This part closes the top of a water cannon's pan swivel and leads water from a fixed rotor into a turning elbow; heights here are from the housing's top face, and 300 are needed a year. It enters a 106 mm housing bore, bolts to M6 threads at 45° spacing on a 124 mm circle, holds a floating 95 mm bearing from −21.8 to −11.8 mm, clears an 84 mm nut up to −4.8 mm, seals on a 70 mm rotor nose from −4.5 to +13 mm, whose tapered tip ends at +16 mm, and is welded at +28 mm to a 76.1 × 2.9 mm elbow that turns sideways at 76 mm radius. Outdoors it sees 12 bar, 4.6 kN of lift, 353 N m of overturning and 265 N m of twist, and any seal leakage must show outside before it reaches the bearing.

Because it carries water and is welded to a stainless elbow, the flange is turned from 304. Spigot and bearing seat are cut in one chucking; the seal bore and screw holes are finished after welding, which would otherwise distort them.

From the water side, the bore has a groove for a U-cup, a drain groove and a groove for a guard O-ring. A 3 mm hole runs from the drain groove through the flange's edge, so leakage appears outside.

The flange is 152 mm across and 6 mm thick. It has seven screw holes on eight places, because the elbow blocks a driver at the eighth; the drain hole uses that side. The worst screw carries about 4,600 / 7 + 4 × 353 / (7 × 0.124) = 2.3 kN. The bearing seat leaves 0.2 mm of axial float.

The part in CadQuery (millimetres):

```python
"""Pan neck flange. The housing's top face lies at z = 56, and z rises toward the elbow."""

import math
import cadquery as cq

CLEAR = {3: 3.4, 4: 4.5, 5: 5.5, 6: 6.6, 8: 9.0, 16: 18.0}
SQUEEZE = 0.8  # an O-ring's groove is this share of its cord deep
TUBE = 76.1
FITTING_WALL = 2.9
FITTING_BORE = TUBE - 2 * FITTING_WALL
PAN_NECK = 84
NOSE_BEARING = dict(od=95, w=10, ball=5, balls=30, inner=82, outer=88)  # 61815; it floats, and takes radial load only
WHEEL_W = 20
WHEEL_HUB = 3
SPACER_L, STOP_T, FLAG_T, END_FLOAT = 6, 9.6, 5.6, 0.2
STOP_RING_Z = WHEEL_W / 2 + WHEEL_HUB
FLAG_Z = STOP_RING_Z + STOP_T
BEARING_2 = FLAG_Z + FLAG_T + SPACER_L
LOCK_Z = BEARING_2 + NOSE_BEARING["w"]
THREAD_END = 51.5
NOSE_D = 70
CUP_OD, CUP_H, CUP_Z, WEEP_D, WEEP_W, WEEP_Z = 80, 6, 62, 3, 3.2, 59
CUP_GROOVE = (CUP_OD, FITTING_BORE, CUP_Z, CUP_H + 0.3)  # ISO 5597
WEEP_GROOVE = (CUP_OD, FITTING_BORE, WEEP_Z - WEEP_W / 2, WEEP_W)
GUARD_GROOVE = (NOSE_D + 4 * SQUEEZE, FITTING_BORE, 53.7, 2.5)
PILOT_D = 106
SPIGOT_Z = 33
NECK_PLACES = 8
PAN_FLANGE_D = 152
PAN_TOP = 56
FLANGE_T = 6
PAN_PCD = 124
PAN_SCREW = 6
PAN_BEND = 90
NECK_IN = [(NOSE_BEARING["od"], SPIGOT_Z, 0.8), (NOSE_BEARING["od"], LOCK_Z + END_FLOAT), (NOSE_BEARING["outer"], LOCK_Z + END_FLOAT),
           (NOSE_BEARING["outer"], THREAD_END + 0.8), (FITTING_BORE, THREAD_END + 0.8, 0.5)]
SPIGOT_D, NECK_D = PILOT_D - 0.06, 90
PAN_NECK_OUT = [(SPIGOT_D, SPIGOT_Z, 1), (SPIGOT_D, PAN_TOP), (PAN_FLANGE_D, PAN_TOP, 0.5), (PAN_FLANGE_D, PAN_TOP + FLANGE_T, 0.8),
                (NECK_D + 4, PAN_TOP + FLANGE_T), (NECK_D, 72, 1.5), (TUBE, 72), (TUBE, PAN_NECK, 0.5)]
PAN_NECK_GROOVE = (PILOT_D - 4 * SQUEEZE, PILOT_D, PAN_TOP - 7, 2.5)


def outline(profile, end=0):
    """(radius, z) points with the chamfers cut; end is -1 where the end faces run inward, 1 outward."""
    points = [(p[0] / 2, p[1]) for p in profile]
    points = [(points[0][0] + end, points[0][1]), *points, (points[-1][0] + end, points[-1][1])]
    out = []
    for before, (r, z), after, p in zip(points, points[1:], points[2:], profile):
        if len(p) == 2:
            out.append((r, z))
            continue
        for toward in (before, after):
            run = math.dist(toward, (r, z))
            out.append((r + (toward[0] - r) * p[2] / run, z + (toward[1] - z) * p[2] / run))
    return out


inside = [*NECK_IN, (FITTING_BORE, PAN_NECK)]
flange = (
    cq.Workplane("XZ")
    .polyline(outline(PAN_NECK_OUT, -1) + outline(inside, 1)[::-1])
    .close()
    .revolve(360, (0, 0, 0), (0, 1, 0))
)

for root, mouth, z, width in (PAN_NECK_GROOVE, GUARD_GROOVE, WEEP_GROOVE, CUP_GROOVE):
    ring = (
        cq.Workplane("XY", origin=(0, 0, z))
        .circle(max(root, mouth) / 2)
        .circle(min(root, mouth) / 2)
        .extrude(width)
    )
    flange = flange.cut(ring)

# the screw place at the bend is left out
step = 360 / NECK_PLACES
flange = (
    flange.copyWorkplane(cq.Workplane("XY", origin=(0, 0, PAN_TOP + FLANGE_T)))
    .polarArray(PAN_PCD / 2, PAN_BEND + step, step, NECK_PLACES - 1, fill=False)
    .hole(CLEAR[PAN_SCREW])
)

# weep hole, drilled outward at the bend
bend = math.radians(PAN_BEND)
outward = cq.Vector(math.cos(bend), math.sin(bend), 0)
weep = (
    cq.Workplane(cq.Plane(outward * (CUP_OD / 2 - 0.5) + cq.Vector(0, 0, WEEP_Z), cq.Vector(0, 0, -1), outward))
    .circle(WEEP_D / 2)
    .extrude(PAN_PCD / 2)
)

result = flange.cut(weep)
```
